A camera head has two servo frames, one for pan and one for tilt. Each frame has two of these sides, standing between a base and a bearing plate. One part must serve in all four places. Datum: the middle of its outer face.

- Base and bearing plate are 26 mm apart. Their M3 screws come at 13.5 mm to each side, 3 mm in from the outer face.
- The servo's case begins 6.5 mm in from the outer face.
- In one place the outer face is bolted to the pan hub, over a 3 mm spacer, and the hub then carries the whole tilt unit. The hub has a 12.6 mm pilot, which stands 2 mm above the spacer, and four M3 threads on a 19.6 mm circle, at 45 degrees to the edges.
- Loads: 0.4 kg of head, and 1 N m when a servo stalls.
- 240 a year. Keep it light, as the pan servo turns two of them.

One of the four sides works hardest, the one on the pan hub, and it sets the pattern for all. I mill them from 6061 flat bar.

The middle is a 25 mm ring with a 12.7 mm bore for the pilot and four 3.4 mm holes for the hub's screws. At 1 N m each screw carries 1 / (4 x 0.0098) = 26 N. The ring is 4 mm thick, so button heads 1.65 mm high end 0.85 mm short of the servo.

Arms run from the ring along both edges to four corner lugs, and the rest is cut away. The lugs are thickened to 6 mm, because an M3 thread 3 mm from the outer face would break out of a 4 mm plate. They still clear the servo by 0.5 mm.

Hollow corners have a 1.7 mm radius for the cutter. The ring also has four 2.5 mm holes.

The part in CadQuery (millimetres):

```python
"""Frame side. Origin: the middle of its outer face; x runs along the servo."""

import math

import cadquery as cq

M3 = 3
CLEAR = {M3: 3.4}
CUTTER_R = 1.7  # hollow corners of milled outlines
LUG_PITCH, LUG, LUG_H, SIDE_H, SIDE_T = 27, 6, 4, 26, 4
FRAME_W = LUG_PITCH + LUG
RING_D, PATTERN_D, PATTERN_BORE, PATTERN_HOLE = 25, 19.6, 12.7, 2.5


def hollow(edge):
    """Whether an upright edge is a hollow corner, where an arm meets the ring."""
    at = edge.Center()
    return abs(math.hypot(at.x, at.y) - RING_D / 2) < 0.01 and abs(at.y) > 1


low, high, end = SIDE_H / 2 - LUG_H, SIDE_H / 2, FRAME_W / 2
side = (
    cq.Workplane("XY")
    .polyline([(4, low), (end, low), (end, high), (end - LUG - 1, high)])
    .close()
    .extrude(SIDE_T)
    .mirror("YZ", union=True)
    .mirror("XZ", union=True)
    .union(cq.Workplane("XY").circle(RING_D / 2).extrude(SIDE_T))
    .edges("|Z")
    .filter(hollow)
    .fillet(CUTTER_R)
)

lugs = (
    cq.Workplane("XY")
    .rarray(LUG_PITCH, SIDE_H - LUG_H, 2, 2)
    .rect(LUG, LUG_H)
    .extrude(LUG)
)

pattern = (
    cq.Workplane("XY")
    .circle(PATTERN_BORE / 2)
    .polarArray(PATTERN_D / 2, 45, 360, 4)
    .circle(CLEAR[M3] / 2)
    .polarArray(PATTERN_D / 2, 0, 360, 4)
    .circle(PATTERN_HOLE / 2)
    .extrude(LUG)
)

lug_holes = (
    cq.Workplane("XZ", origin=(0, SIDE_H / 2, 0))
    .pushPoints([(-LUG_PITCH / 2, LUG / 2), (LUG_PITCH / 2, LUG / 2)])
    .circle(M3 / 2)
    .extrude(LUG_H + 2, both=True)
    .mirror("XZ", union=True)
)

result = side.union(lugs).cut(pattern).cut(lug_holes)
```
